An ROV's dry electronics pod, 160 mm across, needs a middle section that carries all its connectors at 500 m (5 MPa). A can with a 151 mm bore closes each end. Its mouth, 70 mm from the middle, is relieved to 152.6 mm for 10 mm and has four M4 screws 7 mm in. Sixteen M14 × 1.5 face-sealed fittings have stems of up to 16 mm and plugs of up to 22 mm, with cables leaving sideways and down. At the bottom are an M20 × 1.5 tether socket 40 mm aft and two M4 anodes, at the middle and 40 mm forward. An M10 × 1 earth lead leaves to starboard, 32 mm forward. Each end face carries a tray on M4 screws at (±63, 16) and 3 mm dowels at (±66, −5) from the axis, and a leak probe on an M4 screw 65.5 mm below it. The forward face also has a compass on M4 screws at (±10, 65); the aft face has two M4 earth screws at 65 mm radius, one at the top and one 16° to starboard. Ten a year.

6061-T6 is strong enough, machines well and takes hard anodising. The body is turned, then indexed for its ports.

Four rows of four fittings, 22° and 52° below the horizontal on each side, send the cables out and down. A 32 mm pitch leaves 10 mm between plugs. The bore is 134 mm behind the ports, so the wall under a seat is 11.5 mm and a 16 mm stem comes through. With the 120 mm bore of the ends it would be 18.5 mm, and the stem would end inside its hole. The plain wall bears 34 MPa, or about 60 MPa between the ports of a row.

Each end is a 26 mm spigot with two grooves for 3 mm O-rings, squeezed by a fifth. Its 120 mm bore leaves a face about 15 mm wide for trays and sensors. All M4 holes are blind, so no screw opens a path for water.

The part in FreeCAD (millimetres):

```python
"""Pod centre. The origin is its middle; z runs aft, y up and x to starboard."""

from math import radians, tan
import FreeCAD as App
import Part
from FreeCAD import Vector

FIT = 0.06
LARGE_GROOVE = (3.65, 2.35)
POD_RELIEF = (152.6, 10)
POD_D = 160
POD_SEAT = 151
CENTRE_BORE = 120
CENTRE_HALF = 70
POD_SPIGOT = 26
POD_SCREW_IN = 7
POD_GROOVES = (13, 19.5)  # from the spigot's shoulder
CENTRE_RECESS, RECESS_END, RECESS_RAMP, CENTRE_TAP, ANODE_TAP = 134, 74, 12, 8.2, 7.2
PORT_X, PORT_DIPS, PORT_THREAD, PORT_SEAT_R, PORT_SPOT = (-48, -16, 16, 48), (22, 52), (14, 1.5), 78.5, 25
TETHER_X = 40
TETHER_THREAD = (20, 1.5)
ANODE_X = (-40, 0)
KEEL_SPOT = 32
BOND_X = -32
INLET_THREAD = (10, 1)
TRAY_SCREW = (63, 16)
TRAY_DOWEL = (66, -5)
DOWEL = (3, 12)
TRAY_X = CENTRE_HALF + POD_SPIGOT
PROBE_R = 65.5
COMPASS_SCREW = 10
EARTH_R = 65
EARTH_APART = 16
COARSE = {3: 0.5, 4: 0.7, 5: 0.8, 6: 1, 8: 1.25, 10: 1.5}  # ISO 261
SIDES = (-1, 1)


def pos(x, y, z):
    return App.Placement(Vector(x, y, z), App.Rotation())


def turn(axis, angle):
    return App.Placement(Vector(0, 0, 0), App.Rotation(axis, angle))


def profile(*points):
    """Half the section of a turned piece, through (diameter, z)."""
    corners = [Vector(d / 2, 0, z) for d, z in points]
    return Part.Face(Part.makePolygon(corners + corners[:1]))


def turned(*points):
    return profile(*points).revolve(Vector(0, 0, 0), Vector(0, 0, 1), 360)


def groove(bore, z, size):
    """An O-ring's groove in a spigot, from z upward."""
    width, depth = size
    return [(bore - FIT, z), (bore - 2 * depth, z), (bore - 2 * depth, z + width), (bore - FIT, z + width)]


def screw_land(bore, relief, z):
    """The step of a spigot that fills a tube's mouth, from its shoulder at z."""
    wide, depth = relief
    return [(wide - 0.1, z), (wide - 0.1, z + depth - 0.2), (bore - FIT, z + depth + 0.8)]


def tapped(d, depth):
    """A blind tapped hole below z = 0, with its core drilled two pitches further."""
    core, deep = round(d - COARSE[d], 1), depth + 2 * COARSE[d]
    return turned((0, 1), (d, 1), (d, -depth), (core, -depth), (core, -deep), (0, -deep - core / 2 / tan(radians(70))))


def radial(r, z, count, start=0):
    """Places round the z axis that face outward."""
    return [turn(Vector(0, 0, 1), start + k * 360 / count) * pos(r, 0, z) * turn(Vector(0, 1, 0), 90) for k in range(count)]


def each(frames, *places):
    return [at * place for at in frames for place in places]


def placed(shape, places):
    return [shape.transformed(at.toMatrix()) for at in places]


PORT_SEATS = [radial(PORT_SEAT_R, x, 1, 270 + side * (90 - dip))[0] for dip in PORT_DIPS for side in SIDES for x in PORT_X]
TETHER_SEAT, *ANODE_SEATS = [radial(PORT_SEAT_R, x, 1, 270)[0] for x in (TETHER_X, *ANODE_X)]
BOND_SEAT = radial(PORT_SEAT_R, BOND_X, 1)[0]
TRAY_SCREWS, TRAY_DOWELS = ([pos(side * x, y, TRAY_X) for side in SIDES] for x, y in (TRAY_SCREW, TRAY_DOWEL))
PROBE_SEAT = pos(0, -PROBE_R, TRAY_X)
COMPASS_SCREWS = [pos(side * COMPASS_SCREW, EARTH_R, TRAY_X) for side in SIDES]
CENTRE_FACES = [turn(Vector(0, 1, 0), 180), App.Placement()]  # bow, stern
EARTH_SEAT = pos(0, EARTH_R, TRAY_X)
EARTH_SEATS = [EARTH_SEAT, turn(Vector(0, 0, 1), -EARTH_APART) * EARTH_SEAT]  # tether, frame


def pod_spigot(z, bore):
    grooves = [p for start in POD_GROOVES for p in groove(POD_SEAT, z + start, LARGE_GROOVE)]
    return [(POD_D, z - 1), (POD_D - 2, z), *screw_land(POD_SEAT, POD_RELIEF, z), *grooves, (POD_SEAT - FIT, z + POD_SPIGOT - 1), (POD_SEAT - 1, z + POD_SPIGOT),
            (bore, z + POD_SPIGOT)]


def centre_screws():
    """Places of the pod centre's blind M4 holes in its two spigots."""
    ends = each(CENTRE_FACES, *radial(POD_RELIEF[0] / 2, CENTRE_HALF + POD_SCREW_IN, 4, 45), *TRAY_SCREWS, PROBE_SEAT)
    return ends + each(CENTRE_FACES[:1], *COMPASS_SCREWS) + EARTH_SEATS


half = [*pod_spigot(CENTRE_HALF, CENTRE_BORE), (CENTRE_BORE, RECESS_END), (CENTRE_RECESS, RECESS_END - RECESS_RAMP)]
screw_hole, anode_hole = tapped(4, CENTRE_TAP), tapped(4, ANODE_TAP)
centre = turned(*half, *[(d, -z) for d, z in half[::-1]])
for seats, spot in (([*PORT_SEATS, BOND_SEAT], PORT_SPOT), ([TETHER_SEAT, *ANODE_SEATS], KEEL_SPOT)):
    centre = centre.cut(placed(Part.makeCylinder(spot / 2, 5), seats))
for seats, (d, _) in ((PORT_SEATS, PORT_THREAD), ([TETHER_SEAT], TETHER_THREAD), ([BOND_SEAT], INLET_THREAD)):
    centre = centre.cut(placed(Part.makeCylinder(d / 2, 24, Vector(0, 0, -24)), seats))
centre = centre.cut(placed(screw_hole, centre_screws()))
centre = centre.cut(placed(anode_hole, ANODE_SEATS))
dowel_depth = DOWEL[1] / 2 + 2
dowel_hole = Part.makeCylinder((DOWEL[0] + 0.03) / 2, dowel_depth, Vector(0, 0, -dowel_depth))
centre = centre.cut(placed(dowel_hole, each(CENTRE_FACES, *TRAY_DOWELS)))

result = centre.removeSplitter()
Part.show(result)
```
